A pool robot's filter lid has to swing up and outward by 100°, though its hinge is hidden inside the body's nose. This arm joins lid and hinge.

Everything is measured from the hinge's axis: y outward, z up. The body has two bearing webs, 3 mm thick, centred 28.2 mm to each side, with round seats of 6.3 mm. The seats are open below, so that the hinge goes in from there, and a separate keeper, screwed to the body, then closes them. Above, its skin has a notch 75 mm wide, from y -46 to y -13, and the arm must pass through this at every angle. The notch's outer edge serves as the stop at 100°. The lid carries two screw bosses, 31.5 mm to each side at y -28, with their faces at z 23.7 when shut.

Somebody will push the open lid: reckon with 20 N at its free edge, up to 134 mm from the axis. Wet, sandy, chlorinated. We need 40,000 a year.

A straight lever would sweep across the skin and need a long slot. I bend the arm into an arc of 31 mm radius about the hinge's own axis, so it slides through the notch along its own curve as the lid turns. A spoke joins the arc to the axis, and at 100° it meets the notch's edge and stops the lid.

The 20 N push makes about 2.7 N m at the spoke. The arm is 52 mm wide and 3.8 mm thick at its middle, a little less at the sides for draft, so the stress is about 27 MPa. Acetal carries that, and its pins turn in wet, gritty seats without grease.

The pins are moulded on, 6 mm across and 4.5 mm long, cored to 3.4 mm so that they don't sink. At the top a flat pad 72 mm wide reaches both lid bosses and takes two 3.5 mm screws. The mould parts in the arm's middle plane, with pins for the screw holes.

The model, in CadQuery:

```python
"""Hinge arm. A gooseneck, which lifts the lid clear of the body's nose; its origin is the hinge's axis."""

import math
import cadquery as cq

LEAST_DRAFT = 0.6
CLEAR = {2.9: 3.4, 3.5: 4.1, 4.2: 4.8}
HINGE_Y = 156
HINGE_Z = 154
HINGE_PIN_D = 6
HINGE_HALF = 26
NECK_R = 31
NECK_T = 3.8
PAD_Z = 178
PAD_HALF = 36
PAD_SCREW = (31.5, 128)
PAD_Y = (122.4, 137.6)
NECK_END = 229.2  # angle of the neck's spoke, which meets the edge of its notch when the lid is open


def tan(degrees):
    return math.tan(math.radians(degrees))


def polar(r, degrees):
    return r * math.cos(math.radians(degrees)), r * math.sin(math.radians(degrees))


pad, t = PAD_Z - HINGE_Z, NECK_T / 2
top = 180 - math.degrees(math.asin((pad - t - 1) / NECK_R))


def on_round(r, v):
    """The point of a round of radius r that lies v beside the spoke's middle line."""
    return math.sqrt(r**2 - v**2), v


def neck(x, inset):
    """The neck's outline at x, drawn in by the inset, with the spoke along the local x."""
    inner, outer, eye, half = NECK_R - t + inset, NECK_R + t - inset, 4 - inset, t - inset
    tip = NECK_R + t - 0.4 - inset
    start = top - NECK_END
    plane = cq.Plane(origin=(x, 0, 0), xDir=(0, *polar(1, NECK_END)), normal=(1, 0, 0))
    return (
        cq.Workplane(plane)
        .moveTo(*on_round(eye, -half))
        .lineTo(*on_round(inner, -half))
        .threePointArc(polar(inner, start / 2), polar(inner, start + math.degrees(math.asin(inset / inner))))
        .lineTo(*polar(outer, start + math.degrees(math.asin(inset / outer))))
        .threePointArc(polar(outer, start / 2), on_round(outer, -inset))
        .lineTo(tip, -inset)
        .lineTo(tip, half)
        .lineTo(*on_round(eye, half))
        .threePointArc((-eye, 0), on_round(eye, -half))
        .close()
        .val()
    )


# one half, from the middle to +x
arm = cq.Workplane(
    obj=cq.Solid.makeLoft([neck(0, 0), neck(HINGE_HALF, HINGE_HALF * tan(LEAST_DRAFT))], True)
)
arm = arm.union(
    cq.Workplane("YZ")
    .center(sum(PAD_Y) / 2 - HINGE_Y, pad - t)
    .rect(PAD_Y[1] - PAD_Y[0], NECK_T)
    .extrude(PAD_HALF, taper=LEAST_DRAFT)
)

# hinge pin and its drafted bore
pin = HINGE_HALF + 4.5
arm = arm.union(cq.Workplane("YZ").circle(HINGE_PIN_D / 2).extrude(pin))
bore = cq.Solid.makeCone(
    3.4 / 2, 3.4 / 2 - pin * tan(LEAST_DRAFT), pin, cq.Vector(pin, 0, 0), cq.Vector(-1, 0, 0)
)
arm = arm.cut(cq.Workplane(obj=bore))

# screw hole of the pad
arm = arm.cut(
    cq.Workplane("XY", origin=(PAD_SCREW[0], PAD_SCREW[1] - HINGE_Y, pad))
    .circle(CLEAR[3.5] / 2)
    .extrude(NECK_T + 0.1, both=True)
)

result = arm.mirror("YZ", union=True)
```
